- Second reduction gear of a model servo, turning on a 1.5 mm steel pin directly above the motor.
- Datum: the pin's axis and the gear's underside, z = 0; mm.
- A fixed tower carries the pin: 6.6 across up to z = 1.7, then 4.1 narrowing to 3.4, with its top at z = 4.15.
- Input, at 9.15 centres: 9-tooth pinion, module 0.35, 4.06 across, up to z = 1.9; reduction 4.89:1.
- Output, on that same neighbouring axis: 28-tooth wheel, module 0.5, 14.9 across, z = 6.5 to 9.8; reduction 3.5:1. Between them, from z = 1.95, that axis carries a pinion 7.74 across.
- A case boss limits the height to z = 9.95.
- Close beneath lie two motor screw heads, 3.2 across and 5 either side of the pin's axis, up to z = -0.2, and on the neighbouring axis a wheel 16 across, up to z = -0.3, whose rim enters the tower through its open side.
- 0.059 N m at stall; 430 rpm.
- Grease, -20 to 60 °C.
- Quantity: 50,000 a year.

A fixed tower stands where the hub would be, so the gear becomes a hat over it. The hollow is 7.4 mm across and 4.2 mm deep: 0.4 mm clear round the tower, while the tower's top carries the gear. The wall is 1.1 mm. At 9.6 mm outside it passes the neighbouring pinion by about 0.5 mm.

The input wheel forms the brim, with 44 teeth of module 0.35 and a 1.7 mm face, just below that pinion. It carries 0.059 / 0.0077 = 8 N. The 8-tooth output pinion of module 0.5 stands on the crown and carries 28 N, with an estimated 34 MPa in its roots.

Only the part above the hollow can run on the pin, so the pinion reaches up to z = 9.7 and gives 5.5 mm of bore. The crown's corners are rounded where torque passes from brim to pinion. The gear is moulded in acetal, for low friction on steel, through three gates under the hat's wall.

CAD program (CadQuery, mm):

```python
"""Second gear."""

from math import acos, cos, degrees, pi, radians, sin, tan
import cadquery as cq

ROOT_R = 0.35  # inside corners of the mouldings
PRESSURE_ANGLE = 20
IDLER_CENTRES, OUTPUT_CENTRES = 9.15, 11.25  # each within 0.03
STAGES = [  # module, teeth of pinion and wheel, centres, the pinion's profile shift and the wheel's addendum in modules, backlash
    (0.3, 9, 53, IDLER_CENTRES, 0.35, 0.1, 0.07),  # at stall: 1.6 N on a tooth, 13 MPa in the pinion's root and 20 in the wheel's
    (0.35, 9, 44, IDLER_CENTRES, 0.3, 0.2, 0.07),  # 8 N, 24 and 38 MPa
    (0.5, 8, 28, IDLER_CENTRES, 0.3, 0.9, 0.05),  # 28 N, 34 and 37 MPa
    (0.6, 10, 27, OUTPUT_CENTRES, 0.45, 0.8, 0.07),  # 60 N, 40 MPa, and 57 in the glass-filled output wheel
]
TIP_ROOM, TOOTH_LEAD_IN = 0.12, 0.3  # under each tooth's tip; on the ends that slide into mesh
GEAR_BORE = 1.53
GEAR2_FACE = 1.7
GEAR2_HEIGHT = 9.7
HAT_D, HAT_ROOM_D, HAT_ROOM, HAT_HEIGHT = 9.6, 7.4, 4.2, 5.5
GATES, DIMPLE_D, DIMPLE = 3, 1.3, 0.3  # each gear is fed by a ring of pin gates, whose scars lie in dimples
GEAR2_GATE_R = 4.7


def polar(radius, angle):
    return radius * cos(radians(angle)), radius * sin(radians(angle))


def involute(angle):
    return tan(angle) - angle


def gear_outline(module, teeth, thickness, tip_r, root_r, tooth_at):
    """Involute teeth with round roots; one tooth points along the angle tooth_at."""
    pitch_r = module * teeth / 2
    base_r = pitch_r * cos(radians(PRESSURE_ANGLE))
    foot_r = max(base_r, root_r + 0.4 * module)
    half = lambda r: degrees(thickness / 2 / pitch_r + involute(radians(PRESSURE_ANGLE)) - involute(acos(min(base_r / r, 1))))
    radii = [foot_r + (tip_r - foot_r) * share for share in (0, 0.15, 0.4, 0.7, 1)]
    step = 360 / teeth
    outline = cq.Workplane("XY")
    for middle in (tooth_at + k * step for k in range(teeth)):
        rising = [polar(r, middle - half(r)) for r in radii]
        falling = [polar(r, middle + half(r)) for r in reversed(radii)]
        outline = (
            outline.spline(rising)
            .lineTo(*falling[0])
            .spline(falling)
            .threePointArc(polar(root_r, middle + step / 2), polar(foot_r, middle + step - half(foot_r)))
        )
    return outline.close()


def tip_radius(stage, wheel=True):
    module, pinion_teeth, wheel_teeth, _, shift, addendum, _ = STAGES[stage]
    return module * (wheel_teeth / 2 + addendum if wheel else pinion_teeth / 2 + 1 + shift)


def pinion_thickness(stage):
    module, _, _, _, shift, _, _ = STAGES[stage]
    return module * (pi / 2 + 2 * shift * tan(radians(PRESSURE_ANGLE)))


def pinion_outline(stage, toward, tip_room=TIP_ROOM):
    """The stage's pinion, with a tooth toward its wheel."""
    module, teeth, _, centres, *_ = STAGES[stage]
    return gear_outline(module, teeth, pinion_thickness(stage), tip_radius(stage, wheel=False), centres - tip_radius(stage) - tip_room, toward)


def wheel_outline(stage, toward):
    """The stage's wheel, with a gap toward its pinion. Its teeth fill what the pinion leaves at the working pressure angle, less the backlash."""
    module, pinion_teeth, teeth, centres, _, _, backlash = STAGES[stage]
    pitch_ds, angle = module * (pinion_teeth + teeth), radians(PRESSURE_ANGLE)
    working = acos(pitch_ds / 2 * cos(angle) / centres)
    thickness = pi * module - pinion_thickness(stage) + pitch_ds * (involute(working) - involute(angle)) - backlash
    return gear_outline(module, teeth, thickness, tip_radius(stage), centres - tip_radius(stage, wheel=False) - TIP_ROOM, toward + 180 / teeth)


def circle_at(part, z, d):
    """The circular edge at that height whose diameter is nearest d."""
    circles = part.edges("%CIRCLE").filter(lambda edge: abs(edge.Center().z - z) < 0.01).vals()
    return min(circles, key=lambda edge: abs(2 * edge.radius() - d))


def edge_ring(radius, z, size):
    """What a chamfer takes off an outer edge at that radius and height; a negative size chamfers a lower end."""
    return (
        cq.Workplane("XZ")
        .polyline([(radius - abs(size), z), (radius + abs(size), z), (radius + abs(size), z - 2 * size)])
        .close()
        .revolve(360, (0, 0), (0, 1))
    )


def gear_bore(bottom, top):
    """The running bore, with a lead-in for the pin at its lower end."""
    r = GEAR_BORE / 2
    return (
        cq.Workplane("XZ")
        .polyline([(0, bottom), (r + 0.2, bottom), (r, bottom + 0.2), (r, top), (0, top)])
        .close()
        .revolve(360, (0, 0), (0, 1))
    )


def gate_dimples(radius, z=0.0):
    return (
        cq.Workplane("XY", origin=(0, 0, z))
        .polarArray(radius, 0, 360, GATES)
        .circle(DIMPLE_D / 2)
        .extrude(DIMPLE, both=True)
    )


gear = (
    pinion_outline(2, 90)
    .extrude(GEAR2_HEIGHT)
    .cut(edge_ring(tip_radius(2, wheel=False), GEAR2_HEIGHT, TOOTH_LEAD_IN))
    .union(wheel_outline(1, 90).extrude(GEAR2_FACE))
    .union(cq.Workplane(obj=cq.Solid.makeCone(HAT_D / 2, HAT_D / 2 - 0.1, HAT_HEIGHT)))  # hat over the fixed tower
    .cut(cq.Workplane(obj=cq.Solid.makeCone(HAT_ROOM_D / 2, HAT_ROOM_D / 2 - 0.1, HAT_ROOM)))
)
gear = gear.newObject([circle_at(gear, HAT_HEIGHT, HAT_D)]).fillet(2 * ROOT_R)
gear = gear.newObject([circle_at(gear, GEAR2_FACE, HAT_D), circle_at(gear, HAT_ROOM, HAT_ROOM_D)]).fillet(ROOT_R)
gear = gear.cut(gear_bore(HAT_ROOM, GEAR2_HEIGHT)).cut(gate_dimples(GEAR2_GATE_R))

result = gear
```
